This cover surrounds the recovery parachute in the middle of a drone's deck and must never hold it back. From the aircraft's centre, at the top of the deck gasket:

- The packed parachute is 160 mm in x and 196 mm in y, its upright corners are rounded to 4 mm, and its top is 68 mm up. It leaves straight upward.
- A flat lid, 190 x 221 mm, rests on the case. Its straps hold to 15 mm tape pads on the two sides that face ±y, at x = -66, 56 and 73, 32 mm up. They part at 150 N in all.
- Four 3 mm cords leave at x = ±84, 67 mm up, toward ±y. They must lift out with the canopy.
- Covers on both sides butt on planes at x = ±110.3 at the foot, leaning inward 10°.
- M4 nuts are at x = ±60, y = ±134.
- Outside the case the same cords run along the deck, and limit the foot to y = ±145.

It stands outdoors in all weather. Yearly need: 200.

The canopy's free way out comes first, then the fit to the covers beside it. Only 200 are needed a year, so I vacuum-form it in ASA, which stands sunlight, and trim the openings on a router.

The mouth is 166 x 202 mm, 3 mm clear of the pack's sides and 1.8 mm clear of its corners, since the mouth's own corners are rounded to 10 mm. The roof is 75 mm up, 7 mm above the pack, and leaves a rim about 12 to 14 mm wide, of which the inner 8 to 10 mm is flat and carries the lid.

Four 4 mm slots cut the rim and the top 10 mm of the side walls. They open into the mouth, so each cord lifts out instead of being trapped in a hole. Both corners where each slot meets the mouth are rounded to 2 mm. Left sharp, the one on the mouth's rounded corner is a point of about 26°, 2 mm from the pack, which can snag or cut a cord or the canopy.

All walls lean 10°. That frees the case from its tool and gives the side covers their sloping seat. Flanges run only along the two sides that face ±y, out to ±142 mm, with four screw holes. One round rib stiffens each of these walls between the tape pads.

CAD program (CadQuery, mm):

```python
"""Parachute case."""

import math
import cadquery as cq

CLEAR = {3: 3.4, 4: 4.5, 5: 5.5}
CROSS_LINE = 134
BAY_R = 10
COVER_Y = 126
COVER_H = 75
COVER_DRAFT = 10
COVER_WALL = 2
COVER_R = 5
COVER_FLANGE = (318, 142)
CASE_X = 110
RIB_R = 8
RIB_OUT = 3.5
RIB_H = 60
CASE_SCREW = 60
CASE_MOUTH = (166, 202)
CORD_AT = (84, 67)
CORD_SLOT, CORD_SLOT_Y = (36, 4), 106  # open to the mouth, so that the bridle lifts out with the canopy
CORD_ROUND = 2  # where a slot meets the mouth, so that no point snags a cord or the canopy
BOTTOM = (True, True, False)
SIGNS = [(1, 1), (-1, 1), (-1, -1), (1, -1)]


def four(x, y):
    return [(sx * x, sy * y) for sx, sy in SIGNS]


CASE_HOLES = four(CASE_SCREW, CROSS_LINE)

SLOPE = math.tan(math.radians(COVER_DRAFT))


def rounded(width, height, radius):
    return cq.Sketch().rect(width, height).vertices().fillet(radius)


def rib(x, y, outward, inset):
    """A round rib that runs up a leaning wall from (x, y) at its foot."""
    return (
        cq.Workplane("XY", origin=(0, 0, RIB_H))
        .circle(RIB_R - inset)
        .extrude(-(RIB_H + 5))
        .union(cq.Workplane("XY", origin=(0, 0, RIB_H)).sphere(RIB_R - inset))
        .rotate((0, 0, 0), (0, 1, 0), -COVER_DRAFT)
        .translate((RIB_OUT - RIB_R, 0, 0))
        .rotate((0, 0, 0), (0, 0, 1), outward)
        .translate((x, y, 0))
        .intersect(cq.Workplane("XY").box(2 * CASE_X, 2 * COVER_FLANGE[1], COVER_H, centered=BOTTOM))
    )


def case_form(inset):
    sections = [
        rounded(
            2 * (CASE_X - inset - z * SLOPE), 2 * (COVER_Y - inset - z * SLOPE), COVER_R + 1 - inset
        ).moved(cq.Location((0, 0, z)))
        for z in (0, COVER_H - inset)
    ]
    form = (
        cq.Workplane("XY")
        .placeSketch(*sections)
        .loft(ruled=True)
        .faces(">Z")
        .edges()
        .fillet(COVER_R - inset)
    )
    for s in (1, -1):
        form = form.union(rib(0, s * COVER_Y, s * 90, inset))
    return form


mouth = (
    cq.Workplane("XY", origin=(0, 0, COVER_H))
    .placeSketch(rounded(*CASE_MOUTH, BAY_R))
    .extrude(-2 * COVER_WALL)
)
cord_slots = (
    cq.Workplane("XY", origin=(0, 0, CORD_AT[1] - CORD_SLOT[1] / 2))
    .pushPoints(four(CORD_AT[0], CORD_SLOT_Y))
    .slot2D(*CORD_SLOT, 90)
    .extrude(COVER_H)
)
screw_holes = cq.Workplane("XY").pushPoints(CASE_HOLES).circle(CLEAR[4] / 2).extrude(COVER_WALL)

case = (
    case_form(0)
    .union(cq.Workplane("XY").box(2 * CASE_X, 2 * COVER_FLANGE[1], COVER_WALL, centered=BOTTOM))
    .cut(case_form(COVER_WALL))
    .cut(mouth)
    .cut(cord_slots)
)
case = (
    case.edges("|Z")
    .filter(lambda e: abs(abs(e.Center().x) - CASE_MOUTH[0] / 2) < CORD_SLOT[1] / 2)
    .fillet(CORD_ROUND)
    .cut(screw_holes)
)

result = case
```
